When the laser gun isn't in use it stands nose down in a tray. Design the upright that carries it.

Datum is the tray's floor, z up. Two horizontal plates hold the gun: each is 62 mm wide, 54 mm deep and 2 mm thick, with corners rounded to 2 mm. The gun's body rests on the upper one, and its nozzle ends 116 mm below that plate's top; it must not touch the tray. The lower plate steadies the nozzle with its underside at z 40. A gas union stands out 25 mm from the gun's axis toward the front, and passes down through the upper plate's notch as the gun is lowered.

The gun weighs 0.8 kg. Someone will pull on its hose: take 50 N sideways at 280 mm above the floor, where the hose leaves the grip. The upright is welded to the tray's floor and the plates to the upright, and all are coated with the cabinet. 150 a year.

The union has to come down at the front, so that side stays open. That suggests a U: one piece of 2 mm DC01, cut and bent twice, 66 mm wide and 56 mm deep outside. The plates fit between its sides, which are 62 mm apart, and against its back.

It is 130 mm high, with the upper plate flush with the top. The nozzle then ends 14 mm above the tray.

The pull of 50 N at 280 mm gives 14 N m at the foot. Against a pull to the front or rear, the two sides alone have a section modulus of about 2,100 mm³, so the stress is about 6.7 MPa. Thinner sheet would carry it, but 2 mm matches the plates and welds easily.

The back has a 28 mm slot, open at the top, and each side a 6 mm hole at z 88.

The model, in build123d:

```python
"""Gun holder."""

import math
from build123d import *

WAYS = {"+X": (1, 0, 0), "-X": (-1, 0, 0), "+Y": (0, 1, 0), "-Y": (0, -1, 0), "+Z": (0, 0, 1), "-Z": (0, 0, -1)}
ORIGIN = (0, 0, 0)


def facing(way, at=ORIGIN):
    """The plane through `at` that looks along `way`."""
    return Plane(at, x_dir=(0, 1, 0) if way[1] == "X" else (1, 0, 0), z_dir=WAYS[way])


def rod(way, at, d, start, end):
    return Solid.make_cylinder(d / 2, end - start, facing(way, at).offset(start))


def tangents(circles):
    """Outward normals of the lines that join circles (u, v, r), taken anticlockwise; a negative r is a hollow."""
    return [math.atan2(v1 - v0, u1 - u0) - math.acos((r0 - r1) / math.hypot(u1 - u0, v1 - v0)) for (u0, v0, r0), (u1, v1, r1) in zip(circles, circles[1:] + circles[:1])]


def outline(circles, inset=0.0, plane=Plane.XY):
    """The closed line of arcs and tangents round these circles, set in by `inset`."""
    normals, edges = tangents(circles), []

    def point(circle, angle):
        return plane.from_local_coords((circle[0] + (circle[2] - inset) * math.cos(angle), circle[1] + (circle[2] - inset) * math.sin(angle), 0))

    for k, circle in enumerate(circles):
        before, after = normals[k - 1], normals[k]
        sweep = (after - before) % math.tau if circle[2] > 0 else -((before - after) % math.tau)
        edges.append(Edge.make_three_point_arc(point(circle, before), point(circle, before + sweep / 2), point(circle, after)))
        edges.append(Edge.make_line(point(circle, after), point(circles[(k + 1) % len(circles)], after)))
    return Wire(edges)


def prism(plane, circles, start, end, inset=0.0):
    return Solid.extrude(Face(outline(circles, inset, plane.offset(start))), plane.z_dir * (end - start))


def folded(points, t, radius, plane, start, end):
    """Sheet of thickness t that lies to the left of the line through these points; each corner is bent to this inside radius."""
    p = [Vector(*q) for q in points]
    runs = [(b - a).normalized() for a, b in zip(p, p[1:])]
    lefts = [Vector(-r.Y, r.X) for r in runs]
    sides = []
    for shift in (0, t):
        last, edges = p[0] + lefts[0] * shift, []
        for corner, r0, r1, n0, n1 in zip(p[1:], runs, runs[1:], lefts, lefts[1:]):
            turn = math.copysign(1, r0.cross(r1).Z)
            r = radius + t * (turn > 0)
            centre = corner + (n0 + n1) * (turn * r / (1 + n0.dot(n1)))
            a, b, c = (centre - n.normalized() * (turn * r - shift) for n in (n0, n0 + n1, n1))
            edges += [Edge.make_line(last, a), Edge.make_three_point_arc(a, b, c)]
            last = c
        sides += [*edges, Edge.make_line(last, p[-1] + lefts[-1] * shift)]
    section = Face(Wire([*sides, Edge.make_line(p[0], p[0] + lefts[0] * t), Edge.make_line(p[-1], p[-1] + lefts[-1] * t)]))
    return Solid.extrude(plane.offset(start) * section, plane.z_dir * (end - start))


FRAME_T = 2
HOLDER = (66, 56, 130)

w, d, h = HOLDER
with BuildPart() as holder:
    add(folded([(w / 2, -d / 2), (w / 2, d / 2), (-w / 2, d / 2), (-w / 2, -d / 2)], FRAME_T, FRAME_T, Plane.XY, 0, h))
    add([prism(Plane.XZ, [(0, h + 10, 14), (0, h - 24, 14)], -d, 0), rod("+X", (0, 0, h - 42), 6, -w, w)], mode=Mode.SUBTRACT)

result = holder.part
```
